This is the last gear of a robot's forearm roll drive: 1,290 N m rated, 3,200 N m peak, 300° each way, in oil.

Datum: the shoulder on the forearm tube's end, measured outward.
- Tube: 82 mm pilot, 4 mm long, with a 3 mm O-ring beyond it; twelve M10 of class 12.9 on a 99 mm circle.
- Pinion: module 2.5, 13 teeth, shift +0.4, 20°, at 153.75 mm centres. Its teeth cover −5 to 47 mm. It is ground to suit the centres measured in each housing.
- An 80 mm shaft seal runs on your part from 77 to 87 mm.
- A cable liner of 65.8 mm passes through the middle. Its 72 mm flange lies inside the O-ring.

The ratio of this mesh is 110 : 13. It may add 1 arcmin of play at most. The case leaves 284 mm across. 600 a year.

The ratio gives 110 teeth, and the centre distance gives a shift of −0.4, so the wheel is 278 mm over its tips. At the 3,200 N m peak the tooth force is 3,200 / 0.1375 = 23 kN. A 44 mm face keeps root stress near 470 MPa, which calls for case-hardened teeth. So 16MnCr5 is turned, drilled, hobbed, hardened, and ground on seats and flanks. Ground flanks allow 0.03 mm of backlash in the mesh, 0.75 arcmin.

The hub is one piece with the wheel: 80 mm outside, 66 mm bore, 89 mm in all, so the seal runs on a ground surface. The 82 mm seat is 6.3 mm deep: 4 for the pilot and 2.3 to squeeze the O-ring.

Twelve M10 sit in pockets on a 22 mm web. At 50 kN each and a friction of 0.15 they hold about 4,450 N m. Eight 40 mm holes lighten the disc and leave a 23 mm rim under the teeth. At the four 10 mm tooling holes 10 mm of it remains, 1.8 times the tooth depth.

The model, in CadQuery:

```python
"""Roll wheel."""

import math
import cadquery as cq


def polar(r, angle):
    return r * math.cos(math.radians(angle)), r * math.sin(math.radians(angle))


LEAD_IN = 1
GROOVE_DEPTH = 2.3
CLEARANCE = {3: 3.4, 4: 4.5, 5: 5.5, 6: 6.6, 8: 9, 10: 11, 12: 13.5, 16: 17.5, 20: 22, 24: 26}
WHEEL_4_MODULE = 2.5
WHEEL_4_TEETH = 110
WHEEL_4_SHIFT = -0.4
WHEEL_4_WIDTH = 44
WHEEL_4_THINNED = 0.015  # its share of a mesh's backlash, as ground
HUB_SEAL_BORE = 80
COVER_BACK = -245
TUBE_BACK = -156
TUBE_PILOT = 82
TUBE_BORE = 66
WHEEL_4_WEB = 22


def teeth(m, z, shift, thinned, pressure=20):
    """Involute teeth, the first on x."""
    pressure = math.radians(pressure)
    base, tip = m * z / 2 * math.cos(pressure), m * (z / 2 + 1 + shift)
    root = tip - 2.25 * m

    def half(r):
        roll = math.acos(base / r)
        return math.degrees((math.pi / 2 + 2 * shift * math.tan(pressure) - thinned / m) / z + math.tan(pressure) - pressure - math.tan(roll) + roll)

    radii = [root + (tip - root) * f for f in (0, 0.1, 0.3, 0.6, 1)]
    profile = cq.Workplane("XY").moveTo(*polar(root, -half(root)))
    for k in range(z):
        middle = 360 * k / z
        profile = (
            profile
            .spline([polar(r, middle - half(r)) for r in radii[1:]], includeCurrent=True)
            .threePointArc(polar(tip, middle), polar(tip, middle + half(tip)))
            .spline([polar(r, middle + half(r)) for r in radii[-2::-1]], includeCurrent=True)
            .threePointArc(polar(root, middle + 180 / z), polar(root, middle + 360 / z - half(root)))
        )
    return profile.close()


WHEEL_4_SEAT = 4 + GROOVE_DEPTH  # the tube's pilot and an O-ring

# toothed disc and hub
wheel = (
    teeth(WHEEL_4_MODULE, WHEEL_4_TEETH, WHEEL_4_SHIFT, WHEEL_4_THINNED)
    .extrude(WHEEL_4_WIDTH)
    .faces(">Z")
    .workplane(origin=(0, 0, 0))
    .circle(HUB_SEAL_BORE / 2)
    .extrude(TUBE_BACK - COVER_BACK - WHEEL_4_WIDTH)
    .faces(">Z")
    .edges()
    .chamfer(1.5)
)

# bore
wheel = (
    wheel.faces(">Z")
    .workplane(origin=(0, 0, 0))
    .hole(TUBE_BORE)
    .faces(">Z")
    .edges(cq.selectors.RadiusNthSelector(0))
    .chamfer(0.5)
)

# the pilot's seat, with a lead-in at its mouth
wheel = (
    wheel.copyWorkplane(cq.Workplane("XY"))
    .circle(TUBE_PILOT / 2)
    .cutBlind(WHEEL_4_SEAT)
    .faces("<Z")
    .edges(cq.selectors.RadiusNthSelector(0))
    .chamfer(LEAD_IN)
)

# tooling holes, lightening holes, screws and their seats
wheel = (
    wheel.copyWorkplane(cq.Workplane("XY", origin=(0, 0, WHEEL_4_WIDTH)))
    .polarArray(236 / 2, 22.5, 360, 4)
    .hole(10)
    .polarArray(180 / 2, 0, 360, 8)
    .hole(40)
    .polarArray(99 / 2, 15, 360, 12)
    .cboreHole(CLEARANCE[10], 18, WHEEL_4_WIDTH - WHEEL_4_WEB)
)

result = wheel
```
